A transfer switch carries its ratings on the front of its switch deck, where an electrician reads them with the cabinet open. This part is the blank that bears the text.

- It lies on a raised band on the deck's cover. The band's top face is 167.9 x 45.9 mm with 1 mm corners.
- The band is hollow: six pockets, each 24.5 x 40 mm and open to the front, with 3 mm ribs between and around them. The plate has to close them all.
- A fingertip pressing with 10 N over a pocket must not visibly dent it.
- The drive housing passes 9 mm in front of the band at its right-hand end.
- It sits beside 415 V parts, so it must not feed a flame.
- 12,000 a year.

The plate has to act as a lid over six pockets as well as a label, so stiffness sets its thickness. Flame-retardant polycarbonate 1 mm thick, held round a 24.5 x 40 mm pocket, gives about 0.2 mm under 10 N. A 0.25 mm label film would be 64 times softer in bending.

The outline is 168 x 46 mm with 1 mm corners. It covers the band edge to edge, so the glue has the full 3 mm of every rib. With 1 mm of thickness it stays 8 mm clear of the drive housing.

A flat outline with no holes needs only a steel-rule die and sheet.

The part in CadQuery (millimetres):

```python
"""Rating plate."""

import cadquery as cq

DECK_LEFT = -91
DECK_RIGHT = 85
BAND_INSET = 4
BAND_HALF = 23
RATING_T = 1

x0 = DECK_LEFT + BAND_INSET
x1 = DECK_RIGHT - BAND_INSET

result = (
    cq.Workplane("XY")
    .center((x0 + x1) / 2, 0)
    .rect(x1 - x0, 2 * BAND_HALF)
    .extrude(RATING_T)
    .edges("|Z")
    .fillet(1)
)
```
